A motor's turn counter works with a weak magnet and must be screened from outside fields of up to 5 mT by a part inside the plastic rear cover, 30,000 a year. From the cover's inner ledge as datum, the room is 44.2 mm wide at the foot, 43.8 mm at the roof and 21.2 mm high, while below the ledge, whose inner edge is rounded to 2 mm, there is a space 54 mm wide and 1 mm deep. Inside it must clear a 41 mm plate at the foot, a 40 mm board and a coil that reaches 17.8 mm, and a harness of five thin wires loops over the coil, up to 19.2 mm, and leaves sideways to a socket centred 9.5 mm above the ledge.

Screening a field takes steel with as few gaps as possible, and the room is a narrow round one, so the shape is a deep-drawn cup in DC01, which draws well and conducts flux.

The sheet is 0.8 mm. In a cross field the wall gathers about field times diameter over thickness: 5 mT × 43.2 / 0.8 = 0.27 T, far from saturation. Thicker sheet would take the clearance.

Outside it is 43.2 mm, which leaves the cover at least 0.25 mm a side; inside, 41.6 mm clears the plate by 0.3 mm. The crown ends 0.7 mm under the roof and 1.9 mm above the coil, which leaves 0.5 mm over the harness.

A flat rim, 53 mm across, lies under the ledge and gives the adhesive a broad face. The harness needs one window, 9 by 13 mm with rounded corners, pierced after drawing so that it doesn't tear or stretch. The cup is drawn in two stages and zinc plated.

CAD program (CadQuery, mm):

```python
"""Shield."""

import cadquery as cq

REAR_BEARING = (12, 28, 8, 17.1)
REAR_BEARING_AT = 103.5
REAR_FACE = REAR_BEARING_AT + REAR_BEARING[2]
CLAMP_RECESS = 1.5
CLAMP_AT = REAR_FACE - CLAMP_RECESS
SHIELD_AT, SHIELD_D, SHIELD_T, SHIELD_END, SHIELD_RIM_D, SHIELD_R = CLAMP_AT, 43.2, 0.8, 131.3, 53, 2
SHIELD_WINDOW = (9, 114.5, 127.5)  # width, from, to

r, depth = SHIELD_D / 2, SHIELD_END - SHIELD_AT
outer_r = SHIELD_R + SHIELD_T

width, start, end = SHIELD_WINDOW
window = (
    cq.Workplane("XY")
    .box(width, SHIELD_D, end - start, centered=(True, False, True))
    .edges("|Y")
    .fillet(1.5)
    .translate((0, 0, (start + end) / 2 - SHIELD_AT))
)

shield = (
    cq.Workplane("XZ")
    .moveTo(SHIELD_RIM_D / 2, 0)
    .lineTo(SHIELD_RIM_D / 2, SHIELD_T)
    .lineTo(r + SHIELD_R, SHIELD_T)
    .tangentArcPoint((r, outer_r), relative=False)
    .lineTo(r, depth - outer_r)
    .tangentArcPoint((r - outer_r, depth), relative=False)
    .lineTo(0, depth)
    .lineTo(0, depth - SHIELD_T)
    .lineTo(r - outer_r, depth - SHIELD_T)
    .tangentArcPoint((r - SHIELD_T, depth - outer_r), relative=False)
    .lineTo(r - SHIELD_T, outer_r)
    .tangentArcPoint((r + SHIELD_R, 0), relative=False)
    .close()
    .revolve(360, (0, 0, 0), (0, 1, 0))
    .cut(window)
)

result = shield
```
